At the tail of a racing craft, a post joins deck to floor on the left side. Use (y, z) in mm, y aft of the craft's centre, z up from the floor's underside.

The deck's underside is at z = 27, with an M3 screw coming down at y = 64. The floor's top is at z = 2, with an M3 screw coming up at y = 58.5. Both are at x = 15.5 from the middle plane.

The post also holds one edge of a light board, 26.2 wide, 25.4 high and 1.2 thick, centred on the craft, with its middle at (61.3, 14.5) and its top leaning aft by 17 degrees. The board goes in from below before the floor is fitted. Outside, a 1 mm side plate must finish flush at x = 18.5 between z = 10 and 20, with an M2.5 screw, 5 mm long under its head, at (61.3, 15). Its hole opens into the board's groove, so a longer screw would strike the board.

Tail-first landings happen. 1,000 a year.

The two M3 screws are 5.5 mm out of line, so the post leans. It is 6 mm thick, from x = 12.5 to 18.5, which leaves 1.5 mm of metal outside the M3 threads and, behind the board's groove, 0.8 mm inside them. The threads are 7 mm deep at each end.

The board's edge lies at x = 13.1. A groove 0.7 mm deep in the inner face reaches x = 13.2 and leaves 0.1 mm of play. It is 1.5 mm wide for the 1.2 mm board, and its lower end flares so that the board finds its way in from below. The floor then closes it.

The outer face has a rebate 1 mm deep for the side plate. Where rebate and groove lie back to back, 4.3 mm of metal is left.

With threads in both ends and cuts in both faces, the post is milled from 7075-T6, then tapped.

CAD program (CadQuery, mm):

```python
"""Tail post left.

Program x is the craft's y (aft) and program y its z (up). Program z points outward from the post's mid-thickness, at the craft's x = 15.5.
"""

import math
import cadquery as cq

BOTTOM_T = 2
BAY_H = 25
SIDE_T = 1
ROOF_Z = BOTTOM_T + BAY_H
POST_T = 6  # the post's thickness
TAP_DEPTH, TAP_DRILL_DEPTH = 7, 8  # blind M3 holes in the post's two ends
EDGE, LEAD_IN = 0.3, 0.25  # edge break, and the chamfer at a tapped hole's mouth
CAGE_SCREW_Y = -31.5
TAIL_TOP_Y, TAIL_FOOT_Y = 64, 58.5
LAP_Z0, LAP_Z1 = 10, 20  # the side plate's end lies in a rebate between these heights
SIDE_SCREW_Z, SIDE_SCREW_Y = 15, (CAGE_SCREW_Y, 61.3)
POST_FOOT_Y0, POST_HEAD_Y0 = TAIL_FOOT_Y - 3, TAIL_TOP_Y - 3
TAIL_POST = [(POST_FOOT_Y0, BOTTOM_T, 0), (POST_FOOT_Y0 + 6, BOTTOM_T, 0), (POST_FOOT_Y0 + 6.3, LAP_Z0 + 0.5, 5),
             (POST_HEAD_Y0 + 6, LAP_Z1 + 0.7, 5), (POST_HEAD_Y0 + 6, ROOF_Z, 0), (POST_HEAD_Y0, ROOF_Z, 0),
             (POST_HEAD_Y0, LAP_Z1 - 0.5, 3), (POST_FOOT_Y0, LAP_Z0 + 1, 3)]
BOARD_Y, BOARD_Z, BOARD_LEAN = 61.3, BOTTOM_T + BAY_H / 2, 17
GROOVE_W, GROOVE_DEPTH = 1.5, 0.7  # the board slides up these from below, and the floor shuts them
GROOVE_RUN, FLARE_RUN, FLARE = 15, 10.5, 0.8  # along the groove from its middle; its lower end opens as a lead-in
SIDES = (1, -1)


def tap_hole(d=3, core=2.5, depth=TAP_DEPTH, drilled=TAP_DRILL_DEPTH):
    """The room of a blind tapped hole below y = 0, with its lead-in and its drill point."""
    return (
        cq.Workplane("XY")
        .polyline([(0, 0), (0, -drilled - 0.3 * core), (core / 2, -drilled), (core / 2, -depth), (d / 2, -depth),
                   (d / 2, -LEAD_IN), (d / 2 + LEAD_IN, 0)])
        .close()
        .revolve(360, (0, 0, 0), (0, 1, 0))
    )


def groove_lines():
    """Middle lines of the tail board's groove and of the two flanks of its lead-in."""
    return [((0, GROOVE_RUN), (0, -GROOVE_RUN)), *[((0, -FLARE_RUN), (side * FLARE, -GROOVE_RUN)) for side in SIDES]]


def make_tail_post_left():
    post = (
        cq.Workplane("XY", origin=(0, 0, -POST_T / 2))
        .polyline([c[:2] for c in TAIL_POST])
        .close()
        .extrude(POST_T)
    )
    for x, y, radius in TAIL_POST:
        if radius:
            post = post.edges(cq.selectors.NearestToPointSelector((x, y, 0))).fillet(radius)
    post = post.faces("|Z").edges("not(<Y or >Y)").chamfer(EDGE)

    rebate = (
        cq.Workplane("XY", origin=(SIDE_SCREW_Y[1], (LAP_Z0 + LAP_Z1) / 2, POST_T / 2 - SIDE_T))
        .box(20, LAP_Z1 - LAP_Z0, SIDE_T, centered=(True, True, False))
    )
    post = post.cut(rebate)

    for (x0, y0), (x1, y1) in groove_lines():
        groove = (
            cq.Workplane("XY", origin=(BOARD_Y, BOARD_Z, -POST_T / 2))
            .transformed(rotate=(0, 0, -BOARD_LEAN))
            .pushPoints([((x0 + x1) / 2, (y0 + y1) / 2)])
            .slot2D(math.hypot(x1 - x0, y1 - y0) + GROOVE_W, GROOVE_W, math.degrees(math.atan2(y1 - y0, x1 - x0)))
            .extrude(GROOVE_DEPTH)
        )
        post = post.cut(groove)

    post = (
        post.copyWorkplane(cq.Workplane("XY", origin=(0, 0, POST_T / 2 - SIDE_T)))
        .pushPoints([(SIDE_SCREW_Y[1], SIDE_SCREW_Z)])
        .cskHole(2.5, 2.5 + 2 * LEAD_IN, 90)
    )

    head_hole = tap_hole().translate((TAIL_TOP_Y, ROOF_Z, 0))
    foot_hole = tap_hole().rotate((0, 0, 0), (0, 0, 1), 180).translate((TAIL_FOOT_Y, BOTTOM_T, 0))
    return post.cut(head_hole).cut(foot_hole)


result = make_tail_post_left()
```
